A linear slide for a welding torch needs a foundation that ties its two upright plates together and stands on the customer's flat machined plate. Measured from the middle of its top face (x along the travel, y across), the uprights are 15 x 127 mm and centred at x ±142.5. Each is pulled down by two M6 screws at y ±57, whose tips reach 9.3 mm below the top face, and placed by two hardened pins, 5 m6 x 16, at y ±35, standing 7 mm proud. Four customer's M6 bolts come from below at x ±60, y ±51.5, while a carriage sweeps 1.5 mm above the top face. The uprights pass on 185 N downwards and, 22 mm above the top, up to 1.1 kN along x. The base may be 150 mm wide, 17 mm thick and 1.8 kg; 100 are needed a year, for damp and dusty use.

The mass limit settles the material. A 300 x 132 x 10 mm plate weighs 1.1 kg in aluminium 6061-T6 and 3.1 kg in steel. Ten millimetres holds the 9.3 mm of screw and the 9 mm of pin.

The thrust tips an upright about its edge: 1,100 x 22 / 7.5 = 3.2 kN, or 1.6 kN for each M6 screw, which is little for that length of thread.

Every hole goes straight through, so the mill cuts the outline and all twelve holes in one set-up and their positions agree. The pin holes are reamed to 4.97 mm for a press fit. The customer's holes are tapped, because no bolt head or nut fits under the carriage; those bolts may enter 9 mm at most.

The edges are broken by 0.3 mm. The plate is anodised against damp, with the holes plugged to keep their fits.

CAD program (build123d, mm):

```python
"""Base. Its underside lies on z = 0; the brief's datum, the middle of the top face, is at z = BASE_T."""

from build123d import *

EDGE = 0.3  # broken edges
CORNER_R = 0.5  # corners of the base
BASE_L, BASE_W, BASE_T = 300, 132, 10
MOUNT_X, MOUNT_Y = 120, 103
M6 = 6
PLATE_T = 15
PLATE_X = (BASE_L - PLATE_T) / 2
CAP_SPAN = 114
DOWEL_SPAN = 70
DOWEL_PRESS_D = 4.97  # reamed under size in the base
UP = (Align.CENTER, Align.CENTER, Align.MIN)


def pair(span):
    return (-span / 2, span / 2)


BASE_MOUNT_HOLES = [(x, y) for x in pair(MOUNT_X) for y in pair(MOUNT_Y)]
BASE_CAP_HOLES = [(x, y) for x in (-PLATE_X, PLATE_X) for y in pair(CAP_SPAN)]
BASE_DOWEL_HOLES = [(x, y) for x in (-PLATE_X, PLATE_X) for y in pair(DOWEL_SPAN)]

with BuildPart() as base:
    Box(BASE_L, BASE_W, BASE_T, align=UP)
    fillet(base.edges().filter_by(Axis.Z), CORNER_R)
    with Locations(*BASE_MOUNT_HOLES, *BASE_CAP_HOLES):
        Hole(M6 / 2)  # tapped M6
    with Locations(*BASE_DOWEL_HOLES):
        Hole(DOWEL_PRESS_D / 2)
    faces = base.faces().sort_by(Axis.Z)
    chamfer(faces[0].edges() + faces[-1].edges(), EDGE)

result = base.part
```
